The arm of a picking robot travels on a slide that is bolted across two members of the steel frame. This is one of those members.

Requirements, from the machine's mid-plane:
- It spans between two top rails of 38.1 mm square steel tube, whose inner faces are 401 mm to each side. Its top is level with theirs, because a deck lies over all of them.
- The slide is held by M8 bolts from above, 92 mm to each side. Each has a steel sleeve, 16 mm outside and 35 mm long, and a nut under it.
- The bolts are tightened fully and must not crush the part.
- Load: 500 N down, shared by both bolts, with the arm stretched over this member.
- Sag under that load: at most 0.3 mm, or the arm's aim suffers.
- 40 a year.

Sag decides here, not strength. Square S235 tube of 38.1 mm matches the rails, so the tops come level and the ends weld on over their full height. It is sawn to 802 mm.

With a 4.76 mm wall the second moment of area is about 115,000 mm⁴. Two loads of 250 N, each 309 mm from an end, bend it 0.2 mm and stress it by about 19 MPa at the bolt holes.

A bolt through both walls would squeeze the tube. So the upper wall has a 9 mm hole and the lower one a 16.5 mm hole, through which the sleeve passes. It bears on the inside of the upper wall and stands out 1.7 mm below. The nut then clamps only the upper wall, and the lower one carries no bolt force.

The part in CadQuery (millimetres):

```python
"""Bed tube."""

import cadquery as cq

BOTH = (-1, 1)
CLEAR = {3: 3.4, 4: 4.5, 5: 5.5, 6: 6.6, 8: 9, 10: 11}  # clearance holes for metric screws
SKIN = 1.9
WIDTH = 972
BUMPER_OUT = 45
SIDE = WIDTH / 2 - BUMPER_OUT
TUBE = 38.1
TUBE_WALL = 4.76
STEEL_R = 4
FRAME_HALF = SIDE - SKIN
CROSS_HALF = FRAME_HALF - TUBE
BED_SLEEVE = (16, 35)
BEAM_X = 92


def cross_tube():
    bore = TUBE - 2 * TUBE_WALL
    return (
        cq.Workplane("XY")
        .box(2 * CROSS_HALF, TUBE, TUBE)
        .edges("|X")
        .fillet(STEEL_R)
        .cut(cq.Workplane("XY").box(2 * CROSS_HALF, bore, bore))
    )


def make_bed_tube():
    """Sleeves come up through the lower wall, so that the bolts don't crush it."""
    points = [(s * BEAM_X, 0) for s in BOTH]
    return (
        cross_tube()
        .copyWorkplane(cq.Workplane("XY", origin=(0, 0, TUBE / 2)))
        .pushPoints(points)
        .circle(CLEAR[8] / 2)
        .cutBlind(-TUBE_WALL)
        .copyWorkplane(cq.Workplane("XY", origin=(0, 0, -TUBE / 2)))
        .pushPoints(points)
        .circle((BED_SLEEVE[0] + 0.5) / 2)
        .cutBlind(TUBE_WALL)
    )


result = make_bed_tube()
```
